A delivery cart's drive wheel turns on a fixed 17 mm shaft. The shaft lies in a slot of an aluminium arm that is open at the bottom. This part closes the slot and keeps the shaft from turning, tilting or sliding out.

- The shaft has a flat facing down, 7 mm below its axis and 24 mm long, with a shoulder at each end.
- The arm is 26 mm wide, centred on the flat. Its underside lies 6.5 mm below the shaft's axis and has two M6 threads, 16 deep, 17 mm ahead of and behind the axis.
- Loads: 12 N m about the shaft, and 460 N on the wheel, 64.5 mm outboard of the flat's middle (over twice the standing load, for sills).
- Free depth under the arm: 30 mm.
- It must come off from below when a motor is changed. Floors are mopped wet.
- 1,000 a year.

The clamp must press on the flat and nowhere else. The flat lies 0.5 mm lower than the arm's underside, so a plain plate bears on the shaft and never reaches the arm.

The flat is 9.6 mm wide, so 12 N m asks for 12,000 / 4.8 = 2.5 kN before the shaft rocks. The wheel's 30 N m, over half the flat's length, asks for another 2.5 kN. With 5 kN in the middle of a 34 mm span, a section 23.8 wide and 10 thick sees 107 MPa. S235 is enough, laser-cut, with milled long sides, two drilled 6.6 mm holes and zinc plating. It would yield at about 11 kN, so the screws need a set torque: 4 N m, with medium threadlocker. That gives 4,000 / (0.2 x 6) = 3.3 kN a screw, 6.7 kN in all. The usual 10 N m for M6 would give about 17 kN and bend the cap.

The width of 23.8 drops between the flat's shoulders with 0.2 mm of play, and that also holds the shaft endways. A laser cut in 10 mm plate strays by about as much and is not quite square, so the long sides are cut oversize and milled to 23.8, +0/-0.1. The length of 52 leaves 9 mm from each hole's centre to the end.

The part in CadQuery (millimetres):

```python
"""Shaft cap. x runs along the shaft. The underside lies at z = 0 and the top, at z = 10, bears on the flat, so the shaft's axis is at z = 17."""

import cadquery as cq

CLEAR = {3: 3.4, 4: 4.5, 5: 5.5, 6: 6.6, 8: 9}  # clearance holes; a hole of the screw's own size is tapped
CAP = (23.8, 52, 10)
CAP_SCREWS = 34

result = (
    cq.Workplane("XY")
    .box(*CAP, centered=(True, True, False))
    .edges("|Z")
    .fillet(4)
    .faces(">Z")
    .workplane(origin=(0, 0, CAP[2]))
    .rarray(1, CAP_SCREWS, 1, 2)
    .hole(CLEAR[6])
)
```
